- Moves a CD pickup by turning in a nut. One turn must give 0.5 mm; the nut is acetal, M3 × 0.5.
- Datum: the inner bearing wall's face on the nut's side, positive towards the nut.
- Inner wall: 2.4 mm thick, bore 2.12 mm. Behind it a gear with a 1.98 mm bore is pressed on, from -2.55 to -6.2 mm.
- Outer wall: from 50.2 to 52.6 mm, bore 3.12 mm. The screw is put in through this bore, gear end first, and turned through the nut, which is already in place between the walls.
- The nut sweeps from 2.1 to 43.5 mm.
- A flat spring leaf, free at 53.0 mm, pushes the screw's end towards the inner wall. It gives 2.4 N when pressed back to 53.4 mm.
- Feed load about 0.5 N; unsealed, -20 to +70 °C.
- 500,000 a year.

I roll the thread, because it is quick and leaves smooth flanks for a plastic nut. Stainless 304 needs no plating, which would change the thread's size.

The blank is extruded to 2.68 mm, the pitch diameter of M3 × 0.5, and rolling raises the crests to 3 mm. The thread runs from 1.5 to 47.6 mm, past both ends of the nut's travel.

At the gear end a 2 mm journal passes through the wall and ends flush with the gear, with a short knurl to hold it. The step from 2 to 2.4 mm bears on the inner wall, on a ring from 2.12 to 2.4 mm, and takes the leaf's 2.4 N at about 2.4 MPa. That push is nearly five times the feed load, so the screw does not shift when the drive reverses.

The outer journal is a plain 3 mm, no larger than the thread, so everything goes in through the one bore. The plain band ahead of the thread, from 0 to 1.5 mm, has to pass the nut too, whose minor diameter is 2.46 mm. At the blank's 2.68 mm it would be 0.22 mm too large, so I extrude it down to 2.4 mm. The end is a blunt cone reaching 53.4 mm, which touches the leaf near the axis, where friction has little leverage.

CAD program (CadQuery, mm):

```python
"""Lead screw along z, gear end down. The brief's datum, the inner wall's face, is at z = 3. The knurl is not drawn."""

import cadquery as cq

FEED_FACE = 3
BASE_WALL = FEED_FACE
SCREW_END = 55.6
SCREW_D = 3
SCREW_NOSE = SCREW_END + 0.8
SHAFT_D = 2

SCREW_TIP, THREAD = -3.2, (BASE_WALL + 1.5, SCREW_END - 5)


def lead_screw_profile(crest):
    return [
        (0, SCREW_TIP),
        (0.8, SCREW_TIP),
        (SHAFT_D / 2, SCREW_TIP + 0.3),
        (SHAFT_D / 2, BASE_WALL),
        (1.2, BASE_WALL),  # this band passes the nut's minor diameter, 2.46
        (1.2, THREAD[0]),
        (crest, THREAD[0] + 0.2),
        (crest, THREAD[1] - 0.2),
        (1.34, THREAD[1]),
        (1.34, THREAD[1] + 1),
        (SCREW_D / 2, THREAD[1] + 1.4),
        (SCREW_D / 2, SCREW_END),
        (0.3, SCREW_NOSE),
        (0, SCREW_NOSE),
    ]


# M3 x 0.5
screw = (
    cq.Workplane("XZ")
    .polyline(lead_screw_profile(SCREW_D / 2))
    .close()
    .revolve(360, (0, 0, 0), (0, 1, 0))
)

result = screw
```
